In each of two hydrogen pressure regulators in a row, this part senses the outlet pressure and shuts the gas jet. Datum: the jet's mouth, distances counted away from it.

- Jet: 1.2 across. The first stage gets up to 35 MPa and must give 1.1 to 1.8; the second must give 0.4.
- Housing bore: 5 across down to 9.3, then a spring room of 10 across from 10 to 23.3, open to the air.
- A fixed stop lies at 27, where the gas also leaves.
- Spring: 9 across, from 10 to 20.5. With the jet shut, it pushes the part away from it with 64 N in the first stage and 22 N in the second.
- Seat: a bought plug 2.59 across and 1 deep, with a cone of 120 degrees.
- The lift is 0.7.
- The gas must pass from jet to outlet without entering the spring room.
- 200 a year.

The gas goes through the piston itself: in by a 1 mm cross hole below the tip, down a 2 mm bore, and out under the head. Outlet pressure then lifts the head against the spring, on 10 mm less 5 mm of bore, or 59 mm2. The second stage balances at 22 / 59 = 0.4 MPa. In the first, a full cylinder adds 40 N at the jet, so it gives 64 / 59 = 1.1 up to 104 / 59 = 1.8 MPa.

Two O-rings of cord 1 keep gas out of the spring room. Their grooves leave 0.88, a squeeze of 12 %, since more would only add drag and make the pressure hunt.

I turn it from brass, which slides well in a greased bore. Head and stem are cut in one chucking, at 9.94 and 4.96, so they run true to both bores. The seat's pocket is 1 deep, more than the lift of 0.7, so a loose seat can't fall out.

CAD program (FreeCAD, mm):

```python
"""Regulator piston, drawn on its stop with the jet open. The jet's mouth is at z = 3, and the brief's distances run from there toward -z."""

import FreeCAD as App
import Part
from FreeCAD import Vector

PISTON_SEAT = (2.5, 1)
PISTON = [(9.94, -24), (9.94, -20), (8.24, -20), (8.24, -18.6), (9.94, -18.6), (9.94, -17.5), (4.96, -17.5), (4.96, -4.6), (3.24, -4.6), (3.24, -3.2), (4.96, -3.2), (4.96, -1.5), (4.4, -1.1), (3.5, -1.1), (3.5, 1.9)]
PISTON_BORE, PISTON_CROSS_Z = [(8, -24), (8, -23.5), (2, -23.5), (2, 0), (0, 0)], -0.5


def lathe_section(outer, bore=()):
    """Half the section of a turned shape, in the XZ plane."""
    inner = list(bore)
    if not inner or inner[0][0] == 0:
        inner = [(0, outer[0][1])] + inner
    if inner[-1][0] == 0:
        inner = inner + [(0, outer[-1][1])]
    points = [Vector(d / 2, 0, z) for d, z in outer + inner[::-1]]
    return Part.Face(Part.makePolygon(points + points[:1]))


def hole(shape, at, way, d, depth):
    return shape.cut(Part.makeCylinder(d / 2, depth, at, way)).removeSplitter()


X = Vector(1, 0, 0)
Z = Vector(0, 0, 1)

piston = lathe_section(PISTON, PISTON_BORE).revolve(Vector(0, 0, 0), Z, 360)
piston = hole(piston, Vector(-3, 0, PISTON_CROSS_Z), X, 1, 6)
piston = hole(piston, Vector(0, 0, PISTON[-1][1]), -Z, *PISTON_SEAT)

result = piston
Part.show(result)
```
